The housing shields a wall printer's print head and ink dampers and carries a curing lamp and a distance sensor on top. Measured from the centre of the head plate's rear face, the plate is 129 mm wide, 144 mm high and 9.5 mm thick, with M3 threads in its top edge at x = ±54, 4 mm forward; the dampers reach 81 mm back. The lamp's riser needs M4 screws at x = 1 and 33, 54 mm back, and the sensor's bracket M3 at x = -51 and -31, 72 mm back. A 3 mm floor closes the bottom, while arm, tubes and ribbon enter from behind. The 0.5 kg on top can press with 13 N when the lift stops hard; 200 a year, indoors.

Folded 1.5 mm DC01 steel suits 200 a year and is ample for 13 N. The top is 132.6 mm wide and 120 mm deep. It ends 1.5 mm short of the plate's front face, so the sheet never touches the wall, and reaches 112 mm back, past the dampers. The rear stays open for arm and tubes. Inside, the housing is 129.6 mm wide, which leaves 0.3 mm on each side of the plate. At exactly the plate's width, a coat of 0.08 mm on each side would leave it about 0.16 mm too tight to slide on; now 0.44 mm of play remains in all once it is coated.

The left side folds down 148.5 mm and covers the floor's edge. A matching right side would be longer than the top is wide, and the first leg would strike the press brake while the second was bent. So the right side folds down only 23.5 mm, and a flat plate is welded on below it.

Two M3 holes hold the top to the head plate, and two 4.5 mm holes take the lamp's screws. Clinch nuts hold the sensor bracket, as thin sheet cannot carry a useful thread. The piece is tumbled before coating to take off sharp edges.

The model, in FreeCAD:

```python
"""Head housing."""

import math
import FreeCAD as App
import Part
from FreeCAD import Vector

Y, Z = Vector(0, 1, 0), Vector(0, 0, 1)  # up, back from the wall; the origin is the centre of the head plate's rear face
CLEARANCE = {3: 3.4, 4: 4.5, 5: 5.5, 6: 6.6, 8: 9}  # ISO 273 medium
CLINCH = {3: (4.2, 6.3, 1.5), 4: (5.4, 7.9, 2)}  # self-clinching nuts: hole, body, height


def on(points, z):
    return [Vector(x, y, z) for x, y in points]


def grid(xs, ys):
    return [(x, y) for x in xs for y in ys]


def pair(spacing, middle=0):
    return middle - spacing / 2, middle + spacing / 2


def clear(m, points, way, depth):
    """Through holes for screws of size m that go in along way."""
    return [Part.makeCylinder(CLEARANCE[m] / 2, depth, Vector(p), way) for p in points]


def clinched(m, points, way, depth):
    """Holes in sheet for clinch nuts, which sit on the far side."""
    return [Part.makeCylinder(CLINCH[m][0] / 2, depth, Vector(p), way) for p in points]


SHEET = 1.5
PLATE = 8
HEAD_W, HEAD_H, HEAD_D, HEAD_FLOOR = 129, 144, 120, 3
HEAD_TOP, HEAD_BOTTOM = HEAD_H / 2 + SHEET, -HEAD_H / 2 - HEAD_FLOOR
HOUSING_W = HEAD_W + 0.6  # inside: the coated housing must slide over the head plate
HOUSING_SEAM = 50  # the right side is folded down to this height and welded on below it, as a full leg would be longer than the top is wide
HOUSING_SCREWS = clear(3, on(grid(pair(108), [HEAD_TOP]), -PLATE / 2), -Y, SHEET)
LAMP_HOLES = pair(32)
LAMP_BACK = 54
LAMP_XS = (17, -35)
SONAR_XS = (-41, 24)
SONAR_BACK = 88
SONAR_FIXINGS = grid(pair(20), [16])
UPPER_LAMP_SCREWS = clear(4, [(LAMP_XS[0] + x, HEAD_H / 2, LAMP_BACK) for x in LAMP_HOLES], Y, SHEET)
HOUSING_NUTS = clinched(3, [(SONAR_XS[0] + x, HEAD_H / 2 + SHEET, SONAR_BACK - y) for x, y in SONAR_FIXINGS], -Y, SHEET)


def face_line(r):
    """One face of the folded sheet in section, from the left foot over the top to the right foot; r is its bend radius."""
    x, y = HOUSING_W / 2 - SHEET, HEAD_TOP - 2 * SHEET  # centre of the right bend
    d = r * math.sqrt(0.5)
    left_foot, left_low, left_mid, left_high = on([(-x - r, HEAD_BOTTOM), (-x - r, y), (-x - d, y + d), (-x, y + r)], -PLATE)
    right_high, right_mid, right_low, right_foot = on([(x, y + r), (x + d, y + d), (x + r, y), (x + r, HOUSING_SEAM)], -PLATE)
    edges = [
        Part.LineSegment(left_foot, left_low).toShape(),
        Part.Arc(left_low, left_mid, left_high).toShape(),
        Part.LineSegment(left_high, right_high).toShape(),
        Part.Arc(right_high, right_mid, right_low).toShape(),
        Part.LineSegment(right_low, right_foot).toShape(),
    ]
    return edges, left_foot, right_foot


outer, outer_left, outer_right = face_line(2 * SHEET)
inner, inner_left, inner_right = face_line(SHEET)
right_end = Part.LineSegment(outer_right, inner_right).toShape()
left_end = Part.LineSegment(inner_left, outer_left).toShape()
outline = Part.Wire(outer + [right_end] + inner[::-1] + [left_end])

housing = Part.Face(outline).extrude(Z * HEAD_D)
housing = housing.cut(HOUSING_SCREWS + UPPER_LAMP_SCREWS + HOUSING_NUTS)

result = housing
Part.show(result)
```
